Background: a gripper's suction cups screw into a 380 × 150 mm aluminium plate with open vacuum channels in its upper face. This part closes the channels and hangs the whole from the gripper.

Needs, in mm from the plate's centre:
- M6 threads in the cup plate at x = 0, ±100, ±178 and y = ±62. A thin rubber sheet lies between.
- Two air pipes with G1/4 ends, 8 long, at (±50, −50), standing upward.
- Four guide plungers, 20 across at the foot, with M8 studs at (±150, ±28).
- Load: a 25 kg carton and about 5 kg of plate and cups, doubled for hard moves.
- Press the rubber evenly; 0.6 bar of vacuum below.
- Yearly need: 400. Low mass.

The cover is a plain flat plate that does three jobs: lid, air inlet and hanger. It matches the cup plate's 380 × 150 mm, so the rubber is backed right to the edge.

A thickness of 10 mm suits both kinds of thread. The pipes' 8 mm ends screw fully home without touching the rubber, and the M8 studs get over seven turns. The load is light for them: 30 kg doubled is 590 N, or about 150 N a stud. Ten millimetres is also stiff enough to press the rubber between screws that stand up to 124 mm apart, and the vacuum helps by drawing the plates together.

All holes go straight through: ten of 6.6 mm for the M6 screws, two G1/4 and four M8. So the sawn aluminium flat bar is finished from above in one clamping, and the underside stays flat for the rubber.

The model, in CadQuery:

```python
"""Cup plate cover."""

import cadquery as cq

PLUNGER_X = 150
PLUNGER_Y = 28
CUP_PLATE, CUP_COVER_T = (380, 150, 20), 10
CUP_PITCH = 100
G14 = 13.16
CLEAR = {3: 3.4, 4: 4.5, 5: 5.5, 6: 6.6, 8: 9, 10: 11, 12: 13.5, 16: 17.5, 20: 22, 24: 25}

SIDES = (-1, 1)  # the two sides of a centre line

CUP_BOLTS = [(x, s * 62) for x in (-178, -100, 0, 100, 178) for s in SIDES]
CUP_PORTS = [(s * CUP_PITCH / 2, -CUP_PITCH / 2) for s in SIDES]

result = (
    cq.Workplane("XY")
    .box(CUP_PLATE[0], CUP_PLATE[1], CUP_COVER_T, centered=(True, True, False))
    .faces(">Z")
    .workplane(origin=(0, 0, 0))
    .pushPoints(CUP_BOLTS)
    .hole(CLEAR[6])
    .pushPoints(CUP_PORTS)
    .hole(G14)
    .rarray(2 * PLUNGER_X, 2 * PLUNGER_Y, 2, 2)
    .hole(8)
)
```
